A rubber track is tightened by an M12 bolt that pushes its front axle forward. I need the fixed abutment for that bolt.

It stands on a flat 5 mm steel plate. The bolt runs fore and aft, 15 mm above that plate's top face, on the track's centre line. A nut, 18 mm across flats, bears on each side of your piece and sets the bolt's position. When the machine reverses hard, the bolt pushes back with up to 4.7 kN. Mud and wet grass will reach it. One per track makes 800 a year.

The thrust acts 15 mm above the foot, so bending there sets the thickness: 4,700 × 15 = 70.5 N m. A foot 40 mm wide and 8 mm thick has a section modulus of 427 mm³, which gives 165 MPa against the 235 of S235. At 6 mm it would be 294 MPa, and the lug would bend.

It is a flat laser-cut piece, welded along its foot. The 13 mm hole clears the bolt. The plate rises 19 mm above the hole's centre, which leaves 12.5 mm of steel over it and a full face behind each nut. The top corners are rounded by 12 mm.

CAD program (FreeCAD, mm):

```python
"""Tension lug."""

import FreeCAD as App
import Part
from FreeCAD import Vector

PLATE = 5
CLEAR = {4: 4.5, 5: 5.5, 6: 6.6, 8: 9, 10: 11, 12: 13}  # clearance holes, by thread
CARCASS, TREAD = 13, 15
WHEEL_R = 82
AXLE_Z = WHEEL_R + CARCASS + TREAD
BEAM_H = 60
BEAM_TOP = AXLE_Z + BEAM_H / 2
TENSION_Z = 160
LUG_T = 8


def make_tension_lug():
    eye = TENSION_Z - BEAM_TOP - PLATE
    top = eye + 19
    lug = Part.makeBox(LUG_T, 40, top, Vector(-LUG_T / 2, -20, 0))
    corners = [
        e for e in lug.Edges
        if abs(e.CenterOfMass.z - top) < 1e-6 and abs(abs(e.CenterOfMass.y) - 20) < 1e-6
    ]
    lug = lug.makeFillet(12, corners)
    hole = Part.makeCylinder(CLEAR[12] / 2, LUG_T + 2, Vector(-LUG_T / 2 - 1, 0, eye), Vector(1, 0, 0))
    return lug.cut(hole)


result = make_tension_lug()
Part.show(result)
```
